Turning this part by hand lowers or raises a transport wheel. It works in a slot of the wheel's swing arm.

- Its shaft axis is 66.5 mm from the arm's pivot. The arm must swing 7.5 degrees in all.
- The arm is 10 mm thick. Its slot is 22.08 mm wide and points at the pivot; the closed outer end stops whatever runs in it with its centre 67.5 mm from the pivot.
- The shaft turns in two 12 mm bushes. Over their flanges they measure 26 mm.
- Weight alone must hold both end positions.
- Force from the arm: 2.4 kN. Hand torque: up to 24 N m.
- The spanner fits only from 27 to 37 mm outside the face where shaft and arm side meet.
- Greased, in spray and dirt.
- 120 are made a year.

Half the swing is 3.75 degrees, which at 67 mm needs 4.4 mm to each side. A throw of 4.5 mm gives it. The slot's end stops the cam 80 degrees from the line to the pivot, about 14 degrees past dead centre, so the wheel's load pushes it against that end both up and down.

The cam is 22 mm across and 10 mm thick, to suit the slot. On its short side it still reaches 6.5 mm from the shaft's axis and covers the 11.96 mm journal, so the cam's face can run against the bush. A circlip groove 26.2 mm along leaves 0.3 mm of end play: 0.2 mm over the bushes, and 0.1 mm that the 1 mm clip has in its 1.1 mm groove.

The hexagon is 8 mm across and 24 mm long, ending 34 mm out, where the spanner fits. At 24 N m its inscribed circle sees about 240 MPa of shear, so I use 42CrMo4. The journal is turned; cam and hexagon are milled from the head left on the bar.

CAD program (CadQuery, mm):

```python
"""Eccentric."""

import math

import cadquery as cq

LEAD_IN = 0.5
RUNNING = 0.04  # comes off a shaft that turns in a bush
END_PLAY = 0.2
ARM = 10
CAM_D, CAM_HEX, CAM_STUB = 22, 8, 24  # the hexagon stands 7 out into the recess, where the spanner swings
THROW = 4.5
BUSH_BORE = 12
BUSH_WALL = 1
BRACKET = 24
JOURNAL_GROOVE = BRACKET + 2 * BUSH_WALL + END_PLAY
JOURNAL = JOURNAL_GROOVE + 3
CIRCLIP = {12: (11.5, 1.1, 1, 3.3, 1.8, 1.7, 3.4, 3.3)}

r, (groove_d, groove) = (BUSH_BORE - RUNNING) / 2, CIRCLIP[BUSH_BORE][:2]
journal = (
    cq.Workplane("XZ")
    .polyline([
        (0, -JOURNAL),
        (r - LEAD_IN, -JOURNAL),
        (r, LEAD_IN - JOURNAL),
        (r, -JOURNAL_GROOVE - groove),
        (groove_d / 2, -JOURNAL_GROOVE - groove),
        (groove_d / 2, -JOURNAL_GROOVE),
        (r, -JOURNAL_GROOVE),
        (r, 0),
        (0, 0),
    ])
    .close()
    .revolve(360, (0, 0), (0, 1))
)
cam = cq.Workplane("XY").center(THROW, 0).circle(CAM_D / 2).extrude(ARM)
stub = (  # for an 8 mm spanner
    cq.Workplane("XY", origin=(0, 0, ARM))
    .polygon(6, CAM_HEX / math.cos(math.radians(30)))
    .extrude(CAM_STUB)
    .rotate((0, 0, 0), (0, 0, 1), 30)
)

result = journal.union(cam).union(stub)
```
